A drone's battery and cargo cassette slides into the airframe on studs that run in grooved acetal rails. Design the stud. Its datum is the outer face of the cassette's side wall, where a 4.5 mm hole leads to an M4 threaded insert behind 2 mm of laminate. The groove is 12.6 mm wide, opens 1 mm from the wall and has its floor 8 mm from it. The loaded cassette weighs 9.2 kg, and a hard landing reaches 3 g; count on two studs carrying it all, 135 N each. The cassette goes in and out many times a day, by hand, often wet and gritty. Each drone comes with two cassettes and needs six of these studs, so 360 a year.

Sliding in grit decides the surface: 6061-T6, turned and hard anodised, gives a light stud with a hard skin against the softer acetal.

At 12 mm diameter it has 0.6 mm of play in the groove. It stands 7.5 mm off the wall, which leaves 0.5 mm to the groove's floor and, without the chamfer at its end, puts 5.7 mm of its length to work. The groove's wall is flat, so the round stud bears on it along a line, with 135 N / 5.7 mm = 23.7 N/mm. For a radius of 6 mm and a contact modulus of 3070 MPa (acetal of 2800 MPa against aluminium), Hertz's formula gives a peak pressure of sqrt(23.7 x 3070 / (pi x 6)) = 62 MPa. Acetal with a yield strength of about 65 MPa starts to yield under such a line at some 1.7 times that, 110 MPa, so a hard landing shouldn't dent the rail.

The fixing must not stand proud. An M4 cap screw passes through a 3 mm floor, and its 4 mm head lies in an 8 mm counterbore, 0.5 mm below the stud's end. That leaves a 2 mm wall round the head. The outer rim has a 0.8 mm chamfer, so it finds the groove and doesn't scrape it. Everything is round about one axis and comes off the lathe from bar.

CAD program (CadQuery, mm):

```python
"""Guide stud."""

import cadquery as cq

CLEAR = {2: 2.4, 3: 3.4, 4: 4.5, 5: 5.5}  # clearance holes, ISO 273
STUD_D = 12
STUD_L = 7.5

STUD_FLOOR = 3
d = STUD_D

result = (
    cq.Workplane("XY")
    .circle(d / 2)
    .extrude(STUD_L)
    .faces(">Z")
    .edges()
    .chamfer(0.8)
    .cut(cq.Workplane("XY").circle(CLEAR[4] / 2).extrude(STUD_L))
    .cut(cq.Workplane("XY", origin=(0, 0, STUD_FLOOR)).circle(4).extrude(STUD_L - STUD_FLOOR))
)
```
